- The part divides two crossing air channels in an end cap from the two cylinder ends in front of them.
- Datum: the plate's middle line, x across, y up from the actuator's base.
- It must let air through at (±25.5, 28.5), (-10, 21.5) and (10, 10.5), and nowhere else. Up to 32 cm³/s in all.
- In front: cylinders open at Ø18.8, at (±15, 16), ringed by a gasket of Ø22.4, with Ø7 rings round the upper two holes. Behind: a rubber seal along the channels. Both press on it.
- It lies flush in a 2 mm deep pocket in the cap. The pocket's walls follow the plate's outline with 0.3 mm of room at their foot, where a 0.6 mm radius joins them to the floor. It has a notch for a key at y = 16, on the +x side only.
- Up to 1.0 MPa on either face with the other vented.
- It must be impossible to fit turned over.
- Keep clear of M4 screws at (±10.5, 33) and (±24, 4) and of Ø3 pins at (±19.5, 33).
- 6,000 a year.

A flat piece with four holes at this volume is a blanking job. I use 5052-H32 strip, which doesn't rust in damp air, pierced and blanked in a progressive die and then tumbled.

The pocket sets the thickness, and the cylinder opening puts it to the test. Taking the full 1.0 MPa over a Ø18.8 disc held only at its edge, 2 mm gives 1.24 × 1 × (9.4 / 2)² = 27 MPa, far below yield.

The outline follows the gasket and stands 0.3 mm outside it, so the rubber is backed everywhere. The space between the two rings is filled in.

As drawn, the plate doesn't quite lie flush. Its sharp rear edge lands on the radius round the pocket's floor, which is 0.05 mm high there. That edge needs a 0.3 mm chamfer, coined in the same die; the seal behind is still backed over its full width.

The holes are Ø3.2, 8 mm² each. All 32 cm³/s through one of them would be only 4 m/s.

The two lower holes aren't symmetrical, so a plate put in back to front would let the air into the wrong cylinders. A 4 mm wide tab on one side, reaching x = 29, prevents that.

The part in CadQuery (millimetres):

```python
"""Routing plate."""

import math
import cadquery as cq

BORE_Y = 15
BORE_Z = 16
PORT_Y, PORT_Z = 25.5, 28.5  # the upper two holes
GASKET_WEB = 1.8
GASKET_BORE_D = 18.8
CHANNEL_W = 3.4
BLEND_R = 1
PLATE_T = 2
PLATE_HOLE_D = 3.2
PLATE_LAP = 0.3
PLATE_KEY_X, PLATE_KEY_W = 27, 4  # a tab on one side, so that the plate can't go in turned over
CROSS_RISE, CROSS_END = 5.5, 10  # the two cross channels, above and below the bores' axes
LINK_END = 7.5
SIDES = (1, -1)


def pair(x, y):
    return [(side * x, y) for side in SIDES]


PORTS = pair(PORT_Y, PORT_Z)
CROSS_HIGH, CROSS_LOW = BORE_Z + CROSS_RISE, BORE_Z - CROSS_RISE
PLATE_HOLES = PORTS + [(-CROSS_END, CROSS_HIGH), (CROSS_END, CROSS_LOW)]

ring_d = GASKET_BORE_D + 2 * (GASKET_WEB + PLATE_LAP)
ear_d = CHANNEL_W + 2 * (GASKET_WEB + PLATE_LAP)

# An ear round each port, on the line from the port through the middle of its bore
link_angle = math.atan2(PORT_Z - BORE_Z, PORT_Y - BORE_Y)
port_reach = math.hypot(PORT_Y - BORE_Y, PORT_Z - BORE_Z)
ear_middle = (port_reach + LINK_END) / 2
ear = (
    cq.Workplane("XY")
    .center(BORE_Y + ear_middle * math.cos(link_angle), BORE_Z + ear_middle * math.sin(link_angle))
    .slot2D(port_reach - LINK_END + ear_d, ear_d, math.degrees(link_angle))
    .extrude(PLATE_T)
)

# The body round both bores, with the ears' inside corners rounded
plate = (
    cq.Workplane("XY")
    .center(0, BORE_Z)
    .slot2D(2 * BORE_Y + ring_d, ring_d)
    .extrude(PLATE_T)
    .union(ear)
    .union(ear.mirror("YZ"))
    .edges("|Z")
    .filter(lambda e: 18 < abs(e.Center().x) < 26 and 20 < e.Center().y < 28)
    .fillet(2 * BLEND_R - PLATE_LAP)
)

# The key tab: only its round end stands clear of the blends
key = cq.Workplane("XY").center(PLATE_KEY_X, BORE_Z).circle(PLATE_KEY_W / 2).extrude(PLATE_T)
plate = (
    plate.union(key)
    .edges("|Z")
    .filter(lambda e: 26 < e.Center().x < 26.8 and abs(e.Center().y - BORE_Z) < 3)
    .fillet(BLEND_R)
)

result = (
    plate.faces(">Z")
    .workplane(origin=(0, 0, 0))
    .pushPoints(PLATE_HOLES)
    .hole(PLATE_HOLE_D)
)
```
